Design the elevator of a 2 m FPV aircraft, 3,000 a year, to swing 20° up and down outdoors. It continues a tailplane that is about 6 mm thick at the hinge line and ends 49 mm behind it in a 3 mm edge. From the middle of the 472 mm hinge line, four hinges sit at 66 and 198 mm to each side, each with a 3 mm knuckle on the line and a leaf 11 mm wide, 12 mm deep and 0.8 mm thick, glued on both faces. One control horn, 30 mm to port on top, has a foot 12 mm wide from 9 to 26 mm behind the line and a tongue 1.6 mm thick and 2.5 mm deep from 20.5 to 25 mm. The tailplane's edge stands 0.7 mm ahead of the line. Full deflection at 20 m/s needs about 0.08 N m, and a braided 3 mm carbon tube with a 2 mm bore, 450 mm long, is available to stiffen it.

A single horn near the middle drives the whole span, so twist is the problem in so thin a piece. Steam-moulded foam gives the shape, and the carbon tube, whose braided fibres cross to resist twist, carries the torque out to both tips.

The tube's groove lies 17 mm behind the hinge line and opens downward. There it clears the hinge leaves, which end at 12 mm, and the horn's tongue, which starts at 20.5 mm. The tube ends up flush with the underside.

Groove and horn slot are cut after moulding. The beads need 3 mm, but the groove leaves only 2.2 mm of foam above it, and 1.4 mm under the horn's foot, while the slot for the horn's tongue leaves 1.7 mm below it. With both left out of the mould, the beads have at least 4.3 mm to fill under the horn's foot. A hot wire bent to the groove's section then cuts it 3.1 mm wide and 3 mm deep, and a hot blade sinks the slot, 1.8 mm wide and 2.6 mm deep. This costs a jig and two more steps for each elevator; the jig needs a depth stop for both tools, as so little foam is left.

The nose is bevelled by 34° below and 14° above. With the gap at the hinge line, its top edge still clears the tailplane by about 1 mm at 20° up.

Slits of 1.1 mm take the leaves with glue on both faces. In 6 mm of foam they would leave only 2.5 mm each side, so the skin swells to 8.3 mm round each hinge and leaves 3.6 mm. A shallow seat and slot locate the horn.

The model, in CadQuery:

```python
"""Elevator, drawn where it sits in the aircraft: x runs to port, y aft and z up.

The hinge line lies at y = 1012 and z = 308.1, with its middle at x = 0.
"""

import math
import cadquery as cq

LENGTH = 1511
NOSE_Y = -450
TAIL_Y = NOSE_Y + LENGTH
GLUE = 0.1  # room for glue round a bonded piece
TORQUE_D = 3
TORQUE_X = 225
TORQUE_AT = (17, -1.5)
TRAILING_EDGE = 3  # the thinnest edge that the beads fill
TAIL_Z, TAIL_SET = 307, 1.3  # height of the trailing edge; the incidence trims it for cruise
TAILPLANE = [  # x, leading edge, trailing edge, thickness
    (0, 846, TAIL_Y, 8),
    (25, 846, TAIL_Y, 8),
    (240, 892, TAIL_Y, 6.7),
]
ELEVATOR_LINE = ((-236, 1012), (236, 1012))
ELEVATOR_X = 30
HINGE_GAP = 0.7
BEVEL = 34
TOP_BEVEL = 14
LEAF_W = 11
LEAF_L = 12
KNUCKLE_D = 3
SLIT = 1.1
PAD_WALL = 3.6
HORN_FOOT, HORN_TONGUE, HORN_T = (9, 26), (20.5, 25), 1.6


def block(x0, x1, y0, y1, z0, z1):
    return cq.Workplane(origin=(x0, y0, z0)).box(x1 - x0, y1 - y0, z1 - z0, centered=False)


def chord_z(y):
    """The height half way between the skins."""
    return TAIL_Z + (TAIL_Y - y) * math.tan(math.radians(TAIL_SET))


def station(rows, x):
    """The row that lies at x."""
    a, b = next((a, b) for a, b in zip(rows, rows[1:]) if abs(x) <= b[0])
    share = (abs(x) - a[0]) / (b[0] - a[0])
    return (x, *(p + share * (q - p) for p, q in zip(a[1:], b[1:])))


def foil_point(row, f, side, edge=TRAILING_EDGE):
    """The point at the share f of the chord on the upper (1) or lower (-1) side of a NACA four-digit section."""
    x, y0, y1, thick = row
    half = 5 * thick * (0.2969 * math.sqrt(f) - 0.126 * f - 0.3516 * f**2 + 0.2843 * f**3 - 0.1036 * f**4) + edge / 2 * f
    half = max(half, edge / 2 * min(1, 10 * math.sqrt(f)))  # a thin section's nose is as blunt as its trailing edge
    y = y0 + f * (y1 - y0)
    return cq.Vector(x, y, chord_z(y) + side * half)


def skin_point(rows, x, y, side):
    row = station(rows, x)
    return foil_point(row, (y - row[1]) / (row[2] - row[1]), side)


def foil(row):
    points = [foil_point(row, (k / 10) ** 2, math.copysign(1, k)) for k in range(-10, 11)]
    curve = cq.Edge.makeSpline(points, parameters=[float(k) for k in range(len(points))])
    return cq.Wire.assembleEdges([curve, cq.Edge.makeLine(points[-1], points[0])])


(X0, HINGE_Y), (X1, _) = ELEVATOR_LINE
HINGE_Z = chord_z(HINGE_Y)
HINGES = [(X0 + (X1 - X0) * share, HINGE_Y) for share in (0.08, 0.36, 0.64, 0.92)]


def at_hinges(width, length, height):
    """A box round the middle of each hinge."""
    return cq.Workplane(origin=(0, 0, HINGE_Z)).pushPoints(HINGES).box(width, length, height)


def tailplane_skin():
    half = cq.Workplane(obj=cq.Solid.makeLoft([foil(row) for row in TAILPLANE], True))
    # The thin tail swells a little round each hinge, to leave a wall that the beads fill on both sides of its slit
    pads = at_hinges(LEAF_W + 8, 2 * (LEAF_L + 2), SLIT + 2 * PAD_WALL)
    return half.mirror("YZ", union=True).union(pads)


def control_surface(skin):
    """What lies behind a hinge line, bevelled so that it can swing, with seats for hinges and horn."""
    under, over = (math.tan(math.radians(angle)) for angle in (BEVEL, TOP_BEVEL))
    nose = [(HINGE_GAP + 30 * under, -30), (90, -30), (90, 10), (HINGE_GAP + 10 * over, 10), (HINGE_GAP, 0)]
    behind_hinge = cq.Workplane("YZ", origin=(X0, HINGE_Y, HINGE_Z)).polyline(nose).close().extrude(X1 - X0)

    leaf_slits = at_hinges(LEAF_W + 2 * GLUE, 2 * (LEAF_L + GLUE), SLIT)
    knuckles = at_hinges(LEAF_W + 2 * GLUE, KNUCKLE_D + 0.8, 40)

    x, y = ELEVATOR_X, HINGE_Y
    z = min(skin_point(TAILPLANE, x, y + v, 1).z for v in HORN_FOOT) - 0.3
    foot = block(x - 6.2, x + 6.2, y + HORN_FOOT[0] - 0.2, y + HORN_FOOT[1] + 0.2, z, z + 5)
    w = HORN_T / 2 + GLUE
    tongue = block(x - w, x + w, y + HORN_TONGUE[0] - GLUE, y + HORN_TONGUE[1] + GLUE, z - 2.6, z)  # cut after moulding: the beads wouldn't fill the wall below it

    return skin.intersect(behind_hinge).cut(leaf_slits).cut(knuckles).cut(foot).cut(tongue)


def groove(d, depth=40):
    """A round-bottomed channel for the torque tube, open downward."""
    return (
        cq.Workplane("YZ", origin=(-TORQUE_X, HINGE_Y + TORQUE_AT[0], HINGE_Z + TORQUE_AT[1]))
        .center(0, -depth / 2)
        .slot2D(depth + d, d, 90)
        .extrude(2 * TORQUE_X)
    )


def make_elevator():
    return control_surface(tailplane_skin()).cut(groove(TORQUE_D + GLUE))  # cut after moulding: the beads wouldn't fill the wall above it


result = make_elevator()
```
